- Where it goes: on the round front of a hinge barrel in a robotic finger or thumb.
- Job: keep a thin lead on the middle of the barrel while the next link swings past, so the wires are neither pinched nor pulled sideways.
- Barrel: stainless steel, 11.2 mm diameter, 11 mm wide. Link cheeks turn 5.7 mm each side of its middle.
- Lead: two 36-gauge wires in the fingers; two 30-gauge and one 32-gauge in the thumb. It runs round the barrel, square to the axis.
- Room: in the thumb, the passing link's nearest edge swings 7.9 mm from the barrel's axis and stops, at full bend, 1.2 mm past the barrel's foremost line. In the fingers it swings 9.4 mm from the axis and passes right over the clip's place.
- Motion: up to 100° of bend, many times a day; only the lead's own pull acts on the clip.
- Dry rooms; 1,500 a year.

Only 7.9 - 5.6 = 2.3 mm is free in front of the thumb's barrel, so a tie or a screwed clamp has no room. The clip is a small saddle bonded to the barrel, with its front face 7.7 mm from the axis. It reaches from 0.8 to 3.3 mm past the barrel's foremost line. The thumb's link stops over its first 0.4 mm, where the face is √(7.7² + 1.2²) = 7.8 mm from the axis, and clears it by 0.1 mm. The far corner is √(7.7² + 3.3²) = 8.4 mm out; only the fingers' link passes it, with 9.4 - 8.4 = 1.0 mm to spare.

Its underside is hollowed to 5.65 mm radius, 0.05 mm over the barrel, for an even film of adhesive. A groove 1.6 mm wide runs through the middle of that hollow. With the barrel as its floor it makes a closed channel for the wires, under a roof 0.7 mm thick. The lead flexes over the edge of one mouth at every bend, and a sharp edge there could wear through its thin insulation, so the edges of both mouths are rounded to 0.3 mm. The groove's two corners under the roof have the same radius, so that the rounding runs on from roof to walls without a break.

The saddle is 2.5 mm long along the lead and widens from 4.8 to 6.8 mm, which gives bonding area on both sides of the groove and stays well inside the cheeks.

It is milled from 6061-T6 strip, hollow side up, so hollow and groove come from one set-up.

The part in build123d (millimetres):

```python
"""Lead clip. Saddle that keeps a lead on the middle of a barrel."""

import math
from build123d import *

BARREL_R = 5.6
CASE_HALF = 5.5
CLIP_FRONT, CLIP_TOP, CLIP_FOOT, CLIP_GROOVE = -7.7, -0.8, -3.3, (1.6, -7)
GROOVE_R = 0.3  # in the corners under the roof, and round both mouths, where the lead flexes


def side(x):
    """Sketch plane across x; its axes are y and z, and it extrudes toward +x."""
    return Plane.YZ.offset(x)


def front(y):
    """Sketch plane across y; its axes are x and z, and it extrudes toward -y."""
    return Plane.XZ.offset(-y)


def outline(corners):
    """A face through corners (a, b); a third number rounds that corner."""
    if sum(p[0] * q[1] - p[1] * q[0] for p, q in zip(corners, corners[1:] + corners[:1])) < 0:
        corners = corners[::-1]
    points, turns = [Vector(*c[:2]) for c in corners], []
    for k, (p, c) in enumerate(zip(points, corners)):
        if len(c) == 2:
            turns.append([p])
            continue
        a, b = (points[k - 1] - p).normalized(), (points[(k + 1) % len(points)] - p).normalized()
        half = math.acos(a.dot(b)) / 2
        run = c[2] / math.tan(half)
        turns.append([p + a * run, p + (a + b).normalized() * (c[2] / math.sin(half) - c[2]), p + b * run])
    edges = []
    for turn, following in zip(turns, turns[1:] + turns[:1]):
        if len(turn) == 3:
            edges.append(Edge.make_three_point_arc(*turn))
        edges.append(Edge.make_line(turn[-1], following[0]))
    return Face(Wire(edges))


def span(a0, a1, b0, b1, *radius):
    """A rectangle by its limits."""
    return outline([(a0, b0, *radius), (a1, b0, *radius), (a1, b1, *radius), (a0, b1, *radius)])


def rounds(plane, centres, d, depth, mode=Mode.ADD):
    """Round bosses that stand on a plane."""
    with BuildSketch(plane) as sketch:
        with Locations(*centres):
            Circle(d / 2)
    extrude(sketch.sketch, amount=depth, mode=mode)


def bores(plane, centres, d, depth):
    """Flat-bottomed or through holes from a plane."""
    rounds(plane, centres, d, depth, Mode.SUBTRACT)


with BuildPart() as clip:
    with BuildSketch(front(-4)):
        add(outline([(-3.4, CLIP_FOOT), (3.4, CLIP_FOOT), (2.4, CLIP_TOP), (-2.4, CLIP_TOP)]))
    extrude(amount=-4 - CLIP_FRONT)
    bores(side(-CASE_HALF), [(0, 0)], 2 * BARREL_R + 0.1, 2 * CASE_HALF)
    with BuildSketch():
        add(span(-CLIP_GROOVE[0] / 2, CLIP_GROOVE[0] / 2, CLIP_GROOVE[1], 0, GROOVE_R))
    extrude(amount=-5, mode=Mode.SUBTRACT)
    # The roof's two end edges; each fillet runs on down the walls of its mouth
    fillet(clip.edges().filter_by(Axis.X).group_by(Axis.Y)[1], GROOVE_R)

result = clip.part
```
